- Twenty a year, for the top edge at the front and rear of a robot's square body, 1,500 mm wide.
- Welded below it: posts 20 mm square at both ends. One body end has a further post at the middle, the other has two, 247 mm either side of the middle. The same bar must suit both.
- Welded to its inner face at each end: side bars, 20 mm square.
- Welded on top at the middle: an antenna's foot, 80 mm long, over the outer 10 mm.
- A removable roof cross, 20 mm high, rests level with the bar's underside at the middle. Its top must be flush with the bar's. It brings about 40 N. At the body end with two inner posts it stands on a ledge 20 mm wide and 5 mm thick, welded under the bar with a lap of 12 mm; at the other end its ledge is welded to the middle post.
- Roof sheets lie on top over soft foam. Their M4 screws stand 70, 192, 314, 436, 558 and 680 mm either side of the middle.
- The roof comes off for service. Rain must stay out.

The roof cross sets the height. It rests at the bar's underside and must finish flush, so the bar is 20 mm high, and a square section also matches the posts and side bars. The worst span is the 493 mm between the two inner posts: 40 × 0.493 / 4 = 4.9 N·m, or about 7 MPa in a 20 × 20 × 2 section. Light S235 box section is enough.

The bar is sawn to the full 1,500 mm, so the side bars butt against its inner face and the corners need no mitres. But this leaves the bar's own two ends open, 16 mm square, and rain let in there would rust the bare inside and the screws' threads. So each end is closed with a plastic plug for 20 × 20 × 2 tube, pressed in after painting. It stops well short of the outermost thread, 70 mm in.

Twelve M4 threads are tapped straight into the top wall. Two millimetres holds almost three turns, which suits screws that only squeeze soft foam. They are drilled and tapped after welding, from a template of the roof, because weld shrinkage over 1.5 m would otherwise move them away from the sheets' holes. Paint follows.

CAD program (build123d, mm):

```python
"""End bar, along z from one end, with the middle of the body at z = 750 and the bar's top at +y."""

from collections import namedtuple
from functools import cache
from build123d import *

Tube = namedtuple("Tube", "w h wall")
Bore = namedtuple("Bore", "at along d depth kind fine", defaults=("drill", None))  # kind: drill, sink (with a chamfered mouth), ream or tap; fine: the pitch of a fine thread
Z = Vector(0, 0, 1)
BASE = (Align.CENTER, Align.CENTER, Align.MIN)
BOTH = (-1, 1)
LEAD_IN = 0.5
BODY = 1500
HALF = BODY / 2
BAR = Tube(20, 20, 2)
ROOF_FIRST = 70
ROOF_PITCH = 122
ROOF_ROW = [ROOF_FIRST + k * ROOF_PITCH for k in range(6)]


def sill_holes(places, tube, d, depth, kind="drill", side=1, off=0):
    """Upright holes in a lying tube, from its top (side 1) or its underside, so far off its middle."""
    return [Bore((off, side * tube.h / 2, z), (0, -side, 0), d, depth, kind) for z in places]


def roof_taps(middle, rows=(0,), ways=BOTH):
    """For the roof's screws, in a bar that has the middle of the body so far along it."""
    return [b for off in rows for b in sill_holes([middle + s * at for s in ways for at in ROOF_ROW], BAR, 4, BAR.wall, "tap", off=off)]


END_BAR_HOLES = roof_taps(HALF)


def frame(origin, z=Z, x=None):
    """A place: its origin, the way its z points, and the way its x points."""
    return Location(Plane(origin, x_dir=x, z_dir=z) if x is not None else Plane(origin, z_dir=z))


def drill(bores):
    """Cuts holes in the part that is being built."""
    for d, depth in {(b.d, b.depth) for b in bores}:
        with Locations(*[frame(Vector(b.at) - Vector(b.along), b.along) for b in bores if (b.d, b.depth) == (d, depth)]):
            Cylinder(d / 2, depth + 2, align=BASE, mode=Mode.SUBTRACT)
    for b in bores:
        if b.kind == "sink":
            lead_in(b.at, -Vector(b.along), b.d)


def lead_in(at, out, d):
    """Chamfers the mouth of a bore in the part that is being built."""
    with Locations(frame(at, -Vector(out))):
        Cone(d / 2 + LEAD_IN, d / 2 - LEAD_IN, 2 * LEAD_IN, align=BASE, mode=Mode.SUBTRACT)


def tube(size, length, holes=(), start=0, end=0):
    """A length of box section along z, with its ends mitred by start and end."""
    with BuildPart() as part:
        with BuildSketch(Plane.XY.offset(-size.w if start else 0)):
            RectangleRounded(size.w, size.h, size.wall + 1)
            RectangleRounded(size.w - 2 * size.wall, size.h - 2 * size.wall, 1, mode=Mode.SUBTRACT)
        extrude(amount=length + size.w * (bool(start) + bool(end)))
        if start:
            split(bisect_by=Plane.XY.rotated((0, -start, 0)), keep=Keep.TOP)
        if end:
            split(bisect_by=Plane(Z * length, z_dir=Z.rotate(Axis.Y, -end)), keep=Keep.BOTTOM)
        drill(holes)
    return part.part


@cache
def make_end_bar():
    return tube(BAR, BODY, END_BAR_HOLES)  # a plastic plug closes each end after painting


result = make_end_bar()
```
